- Door under the battery of a small foam aircraft. A bare finger opens it at no more than 5 N, and it must stay shut in a hard landing.
- Datum: hinge axis, on the outer face of the surrounding frame.
- Frame: 1 mm thick. The opening is 8.4 mm wide up to 2.5 mm behind the axis, then 12.4 mm wide up to a square edge at 57 mm. Bearings 1.7 mm wide and 11.4 mm long, open on the inside, where the foam closes them 1 mm above the outer face once the door is in.
- The battery, 7 mm wide, rests on the door from 3 to 31 mm behind the axis. In a hard landing it presses with 8.5 N.
- Foam above the door's sides begins 3.5 mm above the outer face. Near the rear edge there is 16 mm of height in the middle.
- It swings open by 170°.
- Two-part tool without slides; 200,000 a year.

Hinge pins, door and spring in one moulding leave no small parts to assemble, and ABS is springy enough for the latch. The tool parts through the pins, which are 1.4 mm in diameter.

The battery's 8.5 N acts 17 mm from the hinge and bends the door with 8.5 x 17 x 40 / 57 = 101 N·mm. Two ribs, 1.1 mm thick and 3.5 mm high overall, take it at about 23 MPa. They stand 9.8 mm apart, so the battery lies between them, and their tops stop on the foam when the door shuts. Twelve windows lighten the 1 mm plate.

The latch is a U 11 mm high, 8 mm wide and 1.4 mm thick. Its height gives it the length to flex. A 1 mm barb bites 0.8 mm behind the frame's edge. A tab stands 2 mm out for the finger, and should free the barb at an estimated 3.7 N, which is to be tested.

The part in FreeCAD (millimetres):

```python
"""Hatch."""

import math
import FreeCAD as App
import Part
from FreeCAD import Vector

SIDES = (-1, 1)
DRAFT = 1
FRAME_T = 1
OPENING_TO = 66
OPENING_HALF = 6.2
HINGE_X = 9
NECK_TO = 11.5
NECK_HALF = 4.2
PIN_D = 1.4
PIN_OUT = 1.2
RAIL_H = 2.5
HATCH_PLAY = 0.2
BARB_PLAY = 0.4
WINDOWS, WINDOW_FROM, WINDOW_PITCH, WINDOW_L, WINDOW_W, WINDOW_Y = 6, 9, 7, 5.4, 3.2, 2.4
RIB_FROM, RIB_RAMP, RIB_T = NECK_TO - HINGE_X + HATCH_PLAY, 2.5, 1.1
LATCH_W, LATCH_H, LATCH_T, LATCH_GAP, LATCH_LEAN, LATCH_TAB, BARB, BARB_H = 8, 11, 1.4, 1.4, (2, 7), 2, 1, 3.6


def tan(degrees):
    return math.tan(math.radians(degrees))


LATCH_REAR, LATCH_CATCH = OPENING_TO - HINGE_X - HATCH_PLAY, FRAME_T + BARB_PLAY
LATCH_X = LATCH_REAR - (LATCH_H - LATCH_T - LATCH_GAP / 2 - LATCH_CATCH) * tan(LATCH_LEAN[1]) - LATCH_T - LATCH_GAP / 2


def polygon(*points):
    return Part.Face(Part.makePolygon([Vector(*p) for p in (*points, points[0])]))


def extrude_both(face, amount):
    """A face in the XZ plane, extruded that far each way along y."""
    return face.translated(Vector(0, -amount, 0)).extrude(Vector(0, 2 * amount, 0))


def closed(curve, *corners):
    """The section of a curve that straight lines close through the corners."""
    lines = Part.makePolygon([curve.EndPoint, *[Vector(*c) for c in corners], curve.StartPoint])
    return Part.Face(Part.Wire([curve.toShape(), *lines.Edges]))


def latch_outline(half):
    """The U of the latch from the side, half its width about its middle at the top, with its legs spread."""
    top = LATCH_H - LATCH_T - LATCH_GAP / 2
    front, rear = (LATCH_X + way * (half + (top - z) * tan(lean)) for way, lean, z in zip(SIDES, LATCH_LEAN, (0, LATCH_CATCH)))
    arch = Part.Arc(Vector(LATCH_X - half, 0, top), Vector(LATCH_X, 0, top + half), Vector(LATCH_X + half, 0, top))
    return closed(arch, (rear, 0, LATCH_CATCH), (rear, 0, -LATCH_TAB), (LATCH_X, 0, -LATCH_TAB), (LATCH_X, 0, 0), (front, 0, 0))


def hatch_rib(side):
    """One on each side of the cell carries it in a hard landing."""
    top, y = FRAME_T + RAIL_H, OPENING_HALF - HATCH_PLAY - RIB_T / 2
    outline = polygon(
        (RIB_FROM, 0, 0),
        (LATCH_REAR, 0, 0),
        (LATCH_REAR - RIB_RAMP / 10, 0, FRAME_T),
        (LATCH_REAR - RIB_RAMP, 0, top),
        (RIB_FROM + RIB_RAMP, 0, top),
        (RIB_FROM, 0, FRAME_T),
    )
    return extrude_both(outline, RIB_T).common(drafted_slab(RIB_T)).translated(Vector(0, side * y, 0))


def drafted_slab(wide):
    """All along the hatch, and that wide at its outer face, from which it narrows both ways."""
    high, low = LATCH_H + 1, -LATCH_TAB - 1
    side = [(wide / 2 - abs(z) * tan(DRAFT * 0.7), z) for z in (low, 0, high)]
    section = polygon(*[(0, y, z) for y, z in side], *[(0, -y, z) for y, z in side[::-1]])
    return section.extrude(Vector(OPENING_TO, 0, 0))


def latch():
    spring = extrude_both(latch_outline(LATCH_GAP / 2 + LATCH_T), LATCH_W)
    spring = spring.cut(extrude_both(latch_outline(LATCH_GAP / 2), LATCH_W))
    # the barb catches behind the frame's edge
    barb = polygon(
        (LATCH_REAR - LATCH_T * 0.8, 0, LATCH_CATCH),
        (LATCH_REAR + BARB, 0, LATCH_CATCH),
        (LATCH_REAR + BARB, 0, LATCH_CATCH + 0.4),
        (LATCH_REAR - LATCH_T * 0.8, 0, LATCH_CATCH + BARB_H),
    )
    spring = spring.fuse(extrude_both(barb, LATCH_W)).removeSplitter()
    return spring.common(drafted_slab(LATCH_W))


def window(x, y):
    box = Part.makeBox(WINDOW_L, WINDOW_W, FRAME_T, Vector(x - WINDOW_L / 2, y - WINDOW_W / 2, 0))
    return box.makeFillet(0.6, [e for e in box.Edges if e.BoundBox.ZLength > FRAME_T / 2])


end = LATCH_X - LATCH_GAP / 2 - LATCH_T
round_end = Part.Arc(Vector(0, 0, FRAME_T), Vector(-FRAME_T, 0, 0), Vector(FRAME_T, 0, 0))
neck = extrude_both(closed(round_end, (RIB_FROM, 0, 0), (RIB_FROM, 0, FRAME_T)), NECK_HALF - HATCH_PLAY)
pin = Part.makeCylinder(PIN_D / 2, 2 * (NECK_HALF + PIN_OUT), Vector(0, -NECK_HALF - PIN_OUT, 0), Vector(0, 1, 0))
half_width = OPENING_HALF - HATCH_PLAY
plate = Part.makeBox(end - RIB_FROM, 2 * half_width, FRAME_T, Vector(RIB_FROM, -half_width, 0))
plate = plate.cut([window(WINDOW_FROM + k * WINDOW_PITCH, side * WINDOW_Y) for k in range(WINDOWS) for side in SIDES])
hatch = neck.multiFuse([pin, plate, *[hatch_rib(side) for side in SIDES], latch()]).removeSplitter()

result = hatch
Part.show(result)
```
